Behind a pocket wheel that feeds charged battery cells, this part forms the funnel's rear wall, along which the cells' ends slide. Measure from the wheel's axis and the front face of the aluminium plate behind; the ends run 8 mm in front of that plate.

The wheel is 82 mm across and starts 10 forward. Its shaft has a 16 mm collar here. Cells, 18.6 mm thick, ride 31 mm from the axis and leave at the bottom. A cassette opens above, from x = −239 to 23 at y = 68. Funnel blocks in front take M4 screws from behind at (−254, 52), (−160, 15), (−76, −5), (44, 56) and (44, 22). A track wall lies in the same 8 mm layer: its upper edge runs from (−54, −55) to (32, −39), and left of that it rises to a corner at (−60, −22), then falls away at 10.5°. A full heap weighs 83 N. Sixty a year.

Charged cells must not meet the aluminium, and their ends must slide, so this wall is 8 mm acetal. The thickness sets the cells' plane directly. The part is flat and is milled from sheet.

The outline follows the funnel above and the track below. It spans x = −268 to 57 and ends at y = 68, where the cassette begins. On the left its lower edge falls about 13.5° to (−35, −23), then dips under the wheel. A cell in the bottom pocket reaches y = −40.3, and the wall there reaches −41.1, so the cell stays backed until it leaves. About 4 mm remains to the track's wall.

The collar turns in a 17 mm hole with 0.5 mm all round. The five screws pass through 4.5 mm holes into the blocks in front, so they clamp the wall against the plate and no head shows on the cells' side.

CAD program (CadQuery, mm):

```python
"""Funnel back."""

import cadquery as cq

BACK_T = 8
FUNNEL_LEFT, FUNNEL_RIGHT, FUNNEL_TOP = -268, 57, 68
FUNNEL_LOW = ((FUNNEL_LEFT, 33), (-35, -23), (-10, -43), (32, -35), (FUNNEL_RIGHT, -12))
FLOOR_BACK_SCREWS, SHROUD_BACK_SCREWS = ((-254, 52), (-160, 15), (-76, -5)), ((44, 56), (44, 22))
COLLAR_D = 16
CLEAR = {3: 3.4, 4: 4.5, 5: 5.5, 6: 6.6, 8: 9}

back = (
    cq.Workplane("XY")
    .polyline([(FUNNEL_LEFT, FUNNEL_TOP), *FUNNEL_LOW, (FUNNEL_RIGHT, FUNNEL_TOP)])
    .close()
    .extrude(BACK_T)
)
for (x, y), r in ((FUNNEL_LOW[1], 30), (FUNNEL_LOW[2], 20)):
    back = back.edges(cq.selectors.NearestToPointSelector((x, y, BACK_T / 2))).fillet(r)

back = (
    back.faces(">Z")
    .workplane(origin=(0, 0, BACK_T))
    .hole(COLLAR_D + 1)
    .faces(">Z")
    .workplane(origin=(0, 0, BACK_T))
    .pushPoints(FLOOR_BACK_SCREWS + SHROUD_BACK_SCREWS)
    .hole(CLEAR[4])
)

result = back
```
